- Joins a humanoid's foot plate to its ankle, and takes the push of the two rods that move the foot.
- Datum: ankle centre, where the roll axis (fore and aft) crosses the pitch axis.
- Foot plate: top face 50 below. Four M5 × 12 screws from beneath reach 7.5 above it, at ±12 across, 12 ahead and 42 behind.
- Ankle cross: 40 long on the roll axis. Its 10 mm pin, 60 long, goes in from the front and runs in two bushes, 12 outside and 8 long, with 1 mm flanges.
- The shin's two ears stand 22 to 30 either side of centre, R18, and tilt ±25° in roll.
- Rod shaft: 14 across, level with the ankle, 48 behind it.
- Rods push or pull 3.5 kN together. They stand 51.5 either side of centre; to roll the foot, one pushes and the other pulls, 1.75 kN each.
- 100 a year.

I make the foot's upright as one milled block of 7075-T6, 89 mm long, because bolted ears would loosen under a load that reverses at every step.

Seen from the front it widens from R12 round the pin to 38 at the base, which steadies the foot in roll. The gap for cross and flanges is 42 long. Its floor lies 37 below the axis; at 25° of roll the shin's ears come down to 29, so they pass.

The pin bore is reamed from the front through both ears in one pass and ends blind in the rear one, which keeps the bushes in line.

Behind, a cross bore of 14 takes the rod shaft as a press fit, and a window below it saves weight. The bore is cut to 14 beyond the middle, so that it goes right through: at its lower edge the flank is 13.1 out, and a bore that stopped at 13 would leave a lip up to 0.1 thick there, in the shaft's way.

Full ankle torque in pitch is 3.5 kN × 0.048 = 170 N m. Over the 72 mm from front edge to rear screws that is 1.2 kN a screw. Roll is harder on them: 3.5 kN × 0.0515 = 180 N m, over only 30 mm from one side of the base to the far pair of screws, is 3 kN a screw. Even an M5 of class 8.8 is tightened to about 7 kN, so they hold. The base is 13 thick under the gap, enough for blind threads.

The part in build123d (millimetres):

```python
"""Ankle clevis."""

import math
from collections import namedtuple
from build123d import *

ANKLE_Z = 65
LEAD_IN = 0.5
PITCH = {2: 0.4, 2.5: 0.45, 3: 0.5, 4: 0.7, 5: 0.8, 6: 1, 8: 1.25}
HEADS = {"ISO4762": {2: (3.8, 2), 2.5: (4.5, 2.5), 3: (5.5, 3), 4: (7, 4), 5: (8.5, 5), 6: (10, 6)},
         "ISO7380": {2.5: (4.7, 1.4), 3: (5.7, 1.65), 4: (7.6, 2.2), 5: (9.5, 2.75), 6: (10.5, 3.3), 8: (14, 4.4)},
         "TAPPING": {2.2: (4.2, 1.8), 2.9: (5.5, 2.4)}}
CAP, BUTTON, TAPPING = HEADS
PX = (1, 0, 0)
NX = (-1, 0, 0)
PY = (0, 1, 0)
PZ = (0, 0, 1)
NZ = (0, 0, -1)
CUT = Mode.SUBTRACT
Bolts = namedtuple("Bolts", "m length way seats grip sunk head", defaults=(0, CAP))


def polar(r, angle, u=0, v=0):
    return (u + r * math.cos(math.radians(angle)), v + r * math.sin(math.radians(angle)))


ANKLE_LEVER = 48
ANKLE_PIN = 10
ROD_SHAFT = 14
SOLE_T, FOOT_T, CLEVIS_GAP, CLEVIS_FRONT = 5, 10, 21, -30
FOOT_TOP = SOLE_T + FOOT_T - ANKLE_Z
CLEVIS_BOLTS = Bolts(5, 12, NZ, [(x, y, FOOT_TOP - 4.5) for x in (-12, 12) for y in (-12, 42)], 4.5, FOOT_T - 4.5)
HOLES = []  # every hole cut: (mouth, way in, diameter, depth, kind)


def contour(corners):
    """A closed wire through corners (u, v) or (u, v, radius)."""
    points, turns = [Vector(c[0], c[1]) for c in corners], []
    for k, (corner, p) in enumerate(zip(corners, points)):
        a, b = (points[k - 1] - p).normalized(), (points[(k + 1) % len(points)] - p).normalized()
        r, half = corner[2] if len(corner) > 2 else 0, math.acos(a.dot(b)) / 2
        turns.append((p + a * (r / math.tan(half)), p + (a + b).normalized() * (r / math.sin(half) - r), p + b * (r / math.tan(half))) if r else (p,))
    return joined(turns)


def joined(turns):
    edges = []
    for turn, following in zip(turns, turns[1:] + turns[:1]):
        if len(turn) == 3:
            edges.append(Edge.make_three_point_arc(*turn))
        if (following[0] - turn[-1]).length > 1e-6:
            edges.append(Edge.make_line(turn[-1], following[0]))
    return Wire(edges)


def outline(*corners):
    return Face(contour(corners))


def frame(u0, u1, v0, v1, r=0):
    return outline((u0, v0, r), (u1, v0, r), (u1, v1, r), (u0, v1, r))


def belted(*circles):
    """The outline that a belt takes round circles (u, v, radius), counter-clockwise; a negative radius is a hollow."""
    normals, turns = [], []
    for a, b in zip(circles, circles[1:] + circles[:1]):
        normals.append(math.degrees(math.atan2(b[1] - a[1], b[0] - a[0]) - math.acos((a[2] - b[2]) / math.dist(a[:2], b[:2]))))
    for k, (u, v, r) in enumerate(circles):
        sweep = (normals[k] - normals[k - 1]) % 360 - 360 * (r < 0)
        turns.append(tuple(Vector(*polar(r, normals[k - 1] + sweep * f, u, v)) for f in (0, 0.5, 1)))
    return Face(joined(turns))


def pad(axis, sketches, a, b, mode=Mode.ADD):
    """Extrudes sketches from a to b along an axis. They lie in (y, z) for x, (x, z) for y and (x, y) for z."""
    plane, way = {"x": (Plane.YZ.offset(a), PX), "y": (Plane.XZ.offset(-a), PY), "z": (Plane.XY.offset(a), PZ)}[axis]
    faces = [plane * s for s in (sketches if isinstance(sketches, list) else [sketches])]
    extrude(Sketch(faces), amount=b - a, dir=way, mode=mode)


def drill(mouths, way, d, depth, kind="drill"):
    """Holes from the mouths along way. kind: drill, through, flat (a counterbore), tap, tap through; ream, ream blind and bore have a lead-in."""
    way = Vector(way)
    mouth = [(d / 2 + LEAD_IN, 0), (d / 2, LEAD_IN)] if kind.startswith(("ream", "bore")) else [(d / 2, 0)]
    hole = Solid.revolve(Plane.XZ * outline((0, 0), *mouth, (d / 2, depth), (0, depth)), 360, Axis.Z)
    HOLES.extend((Vector(p), way, d, depth, kind) for p in mouths)
    add([hole.moved(Plane(p, z_dir=way).location) for p in mouths], mode=CUT)


def thread(bolts, through=None):
    """Tapped holes in the piece that the screws go into: blind, or through a thickness."""
    way, run_out = -Vector(bolts.way), 1.5 * PITCH.get(bolts.m, 1)
    mouths, depth = [Vector(p) + way * bolts.grip for p in bolts.seats], bolts.length - bolts.grip + run_out
    if bolts.head == TAPPING:
        drill(mouths, way, round(0.78 * bolts.m, 1), through or depth)
    elif through:
        drill(mouths, way, bolts.m, through, "tap through")
    else:
        drill(mouths, way, round(bolts.m - PITCH[bolts.m], 2), depth + run_out + 0.1)
        drill(mouths, way, bolts.m, depth, "tap")


with BuildPart() as clevis:
    pad("y", belted((0, 0, 12), (-18, FOOT_TOP + 1, 1), (18, FOOT_TOP + 1, 1)), CLEVIS_FRONT, ANKLE_LEVER + 11)
    pad("x", frame(-CLEVIS_GAP, CLEVIS_GAP, FOOT_TOP + 13, 30, 6.5), -30, 30, CUT)
    pad("x", frame(CLEVIS_GAP + 6, ANKLE_LEVER + 5, FOOT_TOP + 15, -12, 6.5), -30, 30, CUT)
    drill([(0, CLEVIS_FRONT, 0)], PY, ANKLE_PIN + 2, CLEVIS_GAP + 11 - CLEVIS_FRONT, "ream blind")
    drill([(18, ANKLE_LEVER, 0)], NX, ROD_SHAFT, 32, "ream")
    thread(CLEVIS_BOLTS)

result = clevis.part
```
